The smallest weight of a test load. It lies on top of a stack and is lifted on and off by hand.

- Mass: 10.2 kg, within 0.5 %.
- Datum: the faced hub of the disc below, 80 mm across. That disc is 380 mm wide overall, and under the grips its web lies 4.5 mm below the hub's face.
- A 30 mm post rises through the stack and ends 26 mm above the datum. This weight must stand higher than the post, so that a 60 mm cap on top can clamp it.
- The stack rolls to and fro at 0.4 m/s for days; nothing may rattle.
- One person lifts it, with gloves on, from chest height or below.
- It is in full view in a laboratory and must not rust.
- 40 a year.

Mass is the function, so iron is the cheap material, and forty a year justify a pattern for sand casting.

The disc is 300 mm wide and 30 mm thick, 4 mm above the post's end, so the cap clamps it. Only the 80 mm hub is faced; it stands 1 mm proud of the rim on each side, so the stack can't rock on rough iron. The bore is 31 mm.

Two slots of 110 x 36 mm, 86 mm from the centre, take almost 1.2 kg out of the web and leave gloved fingers more room under two handles. Their walls widen toward both faces, and the rim slopes from a parting at half thickness, so the pattern draws. The web is 21 mm, with a round rim.

As grips, the slots alone would fall short on the stack: 9 mm lies between this web and the one below, a gloved finger needs about 20 mm, and the post keeps the disc from being tipped on or off, so fingers under it would be crushed as it is set down. A bow handle of 12 mm aluminium rod therefore stands over each slot, 40 mm clear above the web and 50 mm clear of the cap, on two stainless M6 x 30 button-head screws 140 mm apart that come up through the web. Their heads are 3.3 mm high and the web lies 4.5 mm above the hub's lower face, so the disc still rests on its hub; a cap screw's 6 mm head would stand out. Thread lock keeps the screws from working loose and rattling. The handles are bought, and the model below is the disc with their four holes.

The handles and screws weigh about 160 g and the holes take out 20 g of iron. Each 100 g makes the pockets described below 2.5 mm deeper, so they are about 9 mm deep, where a disc without handles would need 6 mm.

Castings vary in weight. Once the disc is polished, two 60 mm pockets underneath, about 9 mm deep into the web and a quarter turn from the grips, are milled until the scale, with the handles and their screws on it, reads 10.14 kg. It is then plated with copper, nickel and chrome: about 40 µm on 0.16 m² adds the missing 57 g, which is more than the 51 g that 0.5 % allows. The handles are screwed on after plating.

The part in CadQuery (millimetres):

```python
"""Top disc. With stock on its hub, the casting."""

from math import radians, sin
import cadquery as cq

TOP_DISC_D, TOP_DISC_T, TOP_DISC_RIM, TOP_DISC_R = 300, 30, 24, 12
TOP_DISC_WEB = 21
DISC_HUB = 80
DISC_BORE = 31
DISC_BLEND = 4
DRAFT = 3
HUB_PROUD = 1  # the discs bear on their faced hubs only
TOP_DISC_TRIM = (2, 172, 60, 9)
GRIP_L, GRIP_W, GRIP_X = 110, 36, 86
HANDLE_PITCH, HANDLE_HOLE = 140, 6.6  # a bow handle over each slot, on two M6 screws from below


def disc_section(d, thick, rim, web, stock):
    """Half a section of a cast disc: hub, sunk web and a rim, parted at half its thickness."""
    sink, lean, crown = (thick - web) / 2, thick / 2 * sin(radians(DRAFT)), thick - HUB_PROUD
    pad = [(DISC_HUB / 2 - stock / 2, thick + stock)] if stock else []
    upper = [(d / 2 - lean, crown), (d / 2 - rim, crown), (d / 2 - rim - sink, thick - sink), (DISC_HUB / 2 + sink, thick - sink),
             (DISC_HUB / 2, thick), *pad, (0, thick + stock)]
    lower = [(r, thick - z) for r, z in reversed(upper)]
    return cq.Workplane("XZ").polyline([*lower, (d / 2, thick / 2), *upper]).close()


def bore_and_trim(body, thick, web, trim):
    count, circle, d, depth = trim
    bore = cq.Workplane("XY").circle(DISC_BORE / 2).extrude(thick)
    pockets = (
        cq.Workplane("XY")
        .polarArray(circle / 2, 180 / count, 360, count)
        .circle(d / 2)
        .extrude((thick - web) / 2 + depth)
    )
    return body.cut(bore).cut(pockets)


stock = 0

disc = disc_section(TOP_DISC_D, TOP_DISC_T, TOP_DISC_RIM, TOP_DISC_WEB, stock).revolve(360, (0, 0, 0), (0, 1, 0))

# web and rim blends, then the round rim
rim_r = TOP_DISC_D / 2 - TOP_DISC_RIM
disc = (
    disc.edges("%CIRCLE")
    .filter(lambda e: DISC_HUB / 2 + 0.1 < e.radius() < rim_r + 0.1)
    .fillet(DISC_BLEND)
)
disc = (
    disc.edges("%CIRCLE")
    .filter(lambda e: rim_r + DISC_BLEND < e.radius() < TOP_DISC_D / 2 - 0.1)
    .fillet(TOP_DISC_R)
)

grips = (
    cq.Workplane("XY", origin=(0, 0, TOP_DISC_T / 2))
    .pushPoints([(-GRIP_X, 0), (GRIP_X, 0)])
    .slot2D(GRIP_L, GRIP_W, 90)
    .extrude(TOP_DISC_T / 2, both=True, taper=-2 * DRAFT)
)
disc = disc.cut(grips)

if not stock:
    disc = bore_and_trim(disc, TOP_DISC_T, TOP_DISC_WEB, TOP_DISC_TRIM)
    handle_holes = (
        cq.Workplane("XY")
        .rarray(2 * GRIP_X, HANDLE_PITCH, 2, 2)
        .circle(HANDLE_HOLE / 2)
        .extrude(TOP_DISC_T)
    )
    disc = disc.cut(handle_holes)

result = disc
```
